An inductive switch must see the swing frame at each end of its half turn. Please design the target, 200 a year.

Datum: the swing axis, with the underside of the frame as z = 0. At one end of the travel a switch lies below the point x = -418, y = 60. At the other end the second switch lies under the same spot of the frame. Each switch has an 18 mm square face at z = -24 and a range of 8 mm on steel. Above it runs a 50 mm wide steel tube along y, from x = -430 to -380.

The frame can overrun by 2 degrees before it meets its buffer, and the signal must hold there too. The target must never touch a switch. It carries no load. The booth is full of overspray.

The target hangs under the tube. A block 20 mm thick leaves 24 - 20 = 4 mm to the switch, half its range, so a little paint or frame sag does no harm.

Its length comes from the overrun. The switch lies 422 mm from the axis, so 2 degrees move the target by 14.7 mm. At 60 mm long, it reaches (60 - 18) / 2 = 21 mm past the switch's face on each side, and the signal holds against the buffer. A width of 24 mm covers the face with 3 mm to spare each side and ends flush with the tube's outer edge.

Mild steel gives the switch its full range and welds to the tube. The outline, with 3 mm corners, is cut by laser from 20 mm plate. No holes are needed. It is painted with the frame.

The model, in CadQuery:

```python
"""Flag. The origin is the middle of its underside, which lies at (-418, 60, -20) from the brief's datum."""

import cadquery as cq

FLAG_L, FLAG_W, FLAG_T = 60, 24, 20  # it stands 4 over one switch at each end of the swing

result = (
    cq.Workplane("XY")
    .rect(FLAG_W, FLAG_L)
    .extrude(FLAG_T)
    .edges("|Z")
    .fillet(3)
)
```
